Soft gripping surface for the ring fingertip of a prosthetic hand. It covers the palm side and the very tip of a rigid nylon segment. Side-plane coordinates in mm from the middle joint: y out of the back, z to the tip.
- The segment ends along the line (-2, 8), (-0.9, 19), (-4.1, 22), (-6.5, 33.5), (-9.1, 40).
- Two keels 4.4 wide stand out of it, round-ended bars given by the centres of their ends: one 3.6 high along y = -2.4 from z 7 to 14.8, one 5 high from (-5.3, 26) to (-7.3, 31). They have 1.6 mm cross holes at (-2.4, 10.6), (-2.4, 14.8), (-6, 26.4) and (-7.7, 30.8).
- Flush with the segment's sides: 11 wide at z 8, 10 at z 14, 9.4 at z 32.
- Stay within y -14.5 and z 41.
- 32 N on the pad; it must not peel when objects are dragged along it.
- -5 to +45 °C; 200 a year.

Peeling decides how this pad is made. A separate pad glued on would start to lift at its edge, so silicone is moulded straight onto the primed nylon. It flows round both keels and through their four holes, and is then held by its own shape as well as by the primer.

Outside, it continues the segment's skin without a step, from the foot at z 8 to the tip at about z 37. The very tip of the finger is rubber too, so small things are picked up with a soft edge.

The fingertip part is the fullest, reaching to about y -13 where the finger presses on objects. Between the two parts a small notch at z 20 forms the finger's crease. The foot is flattened on the palm side. Silicone stays soft across the whole temperature range.

CAD program (FreeCAD, mm):

```python
"""Ring finger pad."""

import math

import FreeCAD as App
import Part
from FreeCAD import Vector

DISTAL_RING = 39
TIP_LENGTH = 19
MIDDLE_BEND = 6
PAD_START, PAD_KEY, PAD_KEY_PITCH, KEEL_W = 8, 1.6, 4.2, 4.4


def polar(r, angle):
    return r * math.cos(math.radians(angle)), r * math.sin(math.radians(angle))


def outline(*corners):
    """A face through corners (x, y) or (x, y, radius)."""
    points = [Vector(c[0], c[1], 0) for c in corners]
    bends = []
    for i, c in enumerate(corners):
        p = points[i]
        if len(c) == 2:
            bends.append([p])
            continue
        a = (points[i - 1] - p).normalize()
        b = (points[(i + 1) % len(points)] - p).normalize()
        half = a.getAngle(b) / 2
        reach = c[2] / math.tan(half)
        middle = p + (a + b).normalize() * (c[2] / math.sin(half) - c[2])
        bends.append([p + a * reach, middle, p + b * reach])
    edges = []
    for i, bend in enumerate(bends):
        edges.append(Part.LineSegment(bends[i - 1][-1], bend[0]).toShape())
        if len(bend) == 3:
            edges.append(Part.Arc(*bend).toShape())
    return Part.Face(Part.Wire(edges))


def bar(a, b, width):
    """A round-ended bar between two centres."""
    a, b = Vector(a[0], a[1], 0), Vector(b[0], b[1], 0)
    along = (b - a).normalize() * (width / 2)
    side = Vector(-along.y, along.x, 0)
    return Part.Face(Part.Wire([
        Part.LineSegment(a - side, b - side).toShape(),
        Part.Arc(b - side, b + along, b + side).toShape(),
        Part.LineSegment(b + side, a + side).toShape(),
        Part.Arc(a + side, a - along, a - side).toShape(),
    ]))


def disc(centre, radius):
    circle = Part.Circle(Vector(centre[0], centre[1], 0), Vector(0, 0, 1), radius)
    return Part.Face(Part.Wire([circle.toShape()]))


def across(face, amount):
    """The face stood up in the YZ plane and extruded by amount to both sides."""
    solid = face.extrude(Vector(0, 0, 2 * amount))
    solid.Placement = App.Placement(Vector(-amount, 0, 0), App.Rotation(Vector(1, 1, 1), 120))
    return solid


def section(z, x0, x1, y0, y1, n_palm, n_back, mid, lean, count):
    """The points of a closed outline at height z; n: 2 an ellipse, 6 nearly square."""
    points = []
    for side, high, n, tilt in ((1, y1 - mid, n_back, 0), (-1, y0 - mid, n_palm, lean)):
        fine = []
        for k in range(401):
            c, s = polar(1, k * 180 / 400)
            rise = abs(s) ** (2 / n) if 0 < k < 400 else 0
            x = (x0 + x1) / 2 + side * ((x1 - x0) / 2 - tilt * rise**2) * math.copysign(abs(c) ** (2 / n), c)
            fine.append(Vector(x, mid + high * rise, z))
        run = [0]
        for a, b in zip(fine, fine[1:]):
            run.append(run[-1] + (b - a).Length)
        i = 0
        for k in range(count):
            s = run[-1] * k / count
            while run[i + 1] <= s:
                i += 1
            points.append(fine[i] + (fine[i + 1] - fine[i]) * ((s - run[i]) / (run[i + 1] - run[i])))
    start = count // 2 - 1
    return points[start:] + points[:start]


def hoop(points):
    curve = Part.BSplineCurve()
    curve.interpolate(Points=points, PeriodicFlag=True, Parameters=[float(k) for k in range(len(points) + 1)])
    return Part.Wire([curve.toShape()])


def even(rows, count):
    """Rows at even steps, on curves that pass through the given ones and never overshoot them."""
    steps = [math.hypot(b[0] - a[0], max(abs(v - u) for u, v in zip(a[1:5], b[1:5]))) for a, b in zip(rows, rows[1:])]
    rates = [[(v - u) / h for u, v in zip(a, b)] for a, b, h in zip(rows, rows[1:], steps)]
    slopes = [rates[0], *([2 * p * q / (p + q) if p * q > 0 else 0 for p, q in zip(a, b)] for a, b in zip(rates, rates[1:])), rates[-1]]
    out = []
    for i in range(count):
        s, k = i * sum(steps) / (count - 1), 0
        while k < len(steps) - 1 and s > steps[k]:
            s, k = s - steps[k], k + 1
        t, h = s / steps[k], steps[k]
        out.append([(1 + 2 * t) * (1 - t) ** 2 * a + t * (1 - t) ** 2 * h * p + t * t * (3 - 2 * t) * b + t * t * (t - 1) * h * q for a, b, p, q in zip(rows[k], rows[k + 1], slopes[k], slopes[k + 1])])
    return out


def skin(rows, count=12, steps=16):
    """A smooth solid along z through rows."""
    wires = [hoop(section(*r, count)) for r in even(rows, steps)]
    return Part.makeLoft(wires, True, False, False, 8)


def digit(rows, steps=16):
    """The skin of a symmetric segment from rows z, half width, y0, y1, fullness."""
    return skin([(z, -half, half, y0, y1, n, n, (y0 + y1) / 2, 0) for z, half, y0, y1, n in rows], steps=steps)


def crease(length):
    """Where the rigid fingertip bend lies, (y, z) from the middle pivot."""
    z = length - TIP_LENGTH
    return -z * math.tan(math.radians(MIDDLE_BEND)), z


def distal_skin(length):
    y, z = crease(length)
    waist = [((PAD_START + z) / 2, 5, -6.3, 4, 2.8)] if z > 18 else []
    tip = [(-1.8, 5.4, -4.6, 5.5, 2.7), (0.6, 5.2, -3.7, 5.3, 2.1), (4.5, 4.9, -7.4, 3.1, 2.4), (12, 4.7, -10.7, -1, 2.4), (15, 4.2, -10.8, -2.5, 2.3), (16.7, 2.8, -9.6, -4.2, 2.1), (17.3, 0.8, -7.8, -6.2, 2)]
    whole = digit([(-6, 6.1, -10.4, 6.6, 6), (3, 6, -10, 5.9, 6), (PAD_START, 5.5, -7, 4.9, 3.2), *waist, *((z + dz, half, y + y0, y + y1, n) for dz, half, y0, y1, n in tip)], steps=36)
    # flat at the pad's foot, and the crease
    foot = outline((-12, 4.5), (-5.1, PAD_START - 1.2), (-6.5, (PAD_START + z) / 2), (-12, (PAD_START + z) / 2))
    notch = outline((y - 3.1, z + 0.4), (y - 8, z - 1.6), (y - 8, z + 2.4))
    return whole.cut(across(foot, 8)).cut(across(notch, 8))


def pad_zone(length):
    """What is rubber on a distal segment: the palm side and the tip, keyed all along through two pierced keels."""
    y, z = crease(length)
    keys = [(-2.4, PAD_START + 2.6 + k * PAD_KEY_PITCH) for k in range(int((z - PAD_START) / PAD_KEY_PITCH))]
    zone = across(outline((-20, PAD_START), (-2, PAD_START, 1), (y + 1.2, z - 1, 1.5), (y - 2, z + 2, 2), (y - 4.4, z + 13.5, 1.5), (y - 7, z + 20), (-20, z + 20)), 8)
    # keels
    keels = [
        bar((y - 3.2, z + 6), (y - 5.2, z + 11), 5),
        bar((keys[0][0], PAD_START - 1), keys[-1], PAD_KEY + 2),
    ]
    holes = [across(disc(p, PAD_KEY / 2), KEEL_W / 2) for p in (*keys, (y - 3.9, z + 6.4), (y - 5.6, z + 10.8))]
    for keel in keels:
        zone = zone.cut(across(keel, KEEL_W / 2).cut(holes))
    return zone


length = DISTAL_RING

result = distal_skin(length).common(pad_zone(length))
Part.show(result)
```
